A shaft seal in a robot's wrist needs something hard to run on, because the shaft itself is a soft aluminium casting.

Along the shaft, from the wrist's centre:

- The shaft is 70 mm in diameter, with a shoulder 90 mm across at 55 mm.
- A bearing's inner ring, 70 mm bore, begins at 65 mm. It is pushed toward the shoulder with 17 kN, and this part must pass that force on.
- The seal, 75 × 90 × 8 mm, lies from 56 to 64 mm; its lips touch at about 56 and 62. It is pushed over the part from the bearing's side.
- The part must not turn or leak on the shaft between 5 and 40 °C.
- Abrasive dust outside, grease inside.
- 100 a year.

Dust held under a seal lip wears a groove, so the track must be hard. I turn the sleeve from 100Cr6 tube, harden it to 60 HRC and grind bore and track.

It fills the whole 10 mm between shoulder and bearing, and so doubles as the spacer. At the bearing's end it is a ring of 70 to 73 mm, about 340 mm², and 17 kN presses on it with 50 MPa.

The bore is 69.96 mm, a press fit of 0.04. Stretching steel by that much gives at most 210,000 × 0.04 / 70 = 120 MPa. Aluminium shrinks more than steel: 15 K of cooling takes about 0.012 mm of the grip and leaves 0.028.

The 75 mm track runs from 55 to 62.5 mm. A cone then drops to 73 mm, so that the lips slide on unharmed.

The model, in build123d:

```python
"""Seal sleeve."""

from collections import namedtuple
from build123d import *

Ring = namedtuple("Ring", "bore outer width")  # a bearing or a shaft seal
PLAY = 0.04  # off the bore, which makes it a press fit on the 70 mm shaft
LEAD = 0.5  # lead-in chamfer
SEAL_CONE = 2.5
WRIST_BEARING = Ring(70, 100, 13)
WRIST_SEAL = Ring(75, 90, 8)
BEAM_IN = 56
J5_SEAT = 65
SEAL_SLEEVE = [(WRIST_BEARING.bore - PLAY, BEAM_IN - 1, LEAD), (WRIST_SEAL.bore, BEAM_IN - 1), (WRIST_SEAL.bore, J5_SEAT - SEAL_CONE), (WRIST_SEAL.bore - 2, J5_SEAT), (WRIST_BEARING.bore - PLAY, J5_SEAT)]


def chamfered(section):
    """The points (radius, z) of a half section, with its chamfers cut."""
    points, out = [Vector(p[0] / 2, p[1]) for p in section], []
    for k, p in enumerate(points):
        out += [p + (q - p).normalized() * section[k][2] for q in (points[k - 1], points[(k + 1) % len(points)])] if len(section[k]) > 2 else [p]
    return [(p.X, p.Y) for p in out]


def turned(section, face=Location(), mode=Mode.ADD, arc=360):
    """Revolves a half section about the z of a face."""
    with BuildSketch(Plane(face * Plane.XZ.location)) as half:
        with BuildLine():
            Polyline(*chamfered(section), close=True)
        make_face()
    return revolve(half.sketch.faces(), Axis(face.position, Plane(face).z_dir), arc, mode=mode)


section = SEAL_SLEEVE

with BuildPart() as piece:
    turned(section)

result = piece.part
```
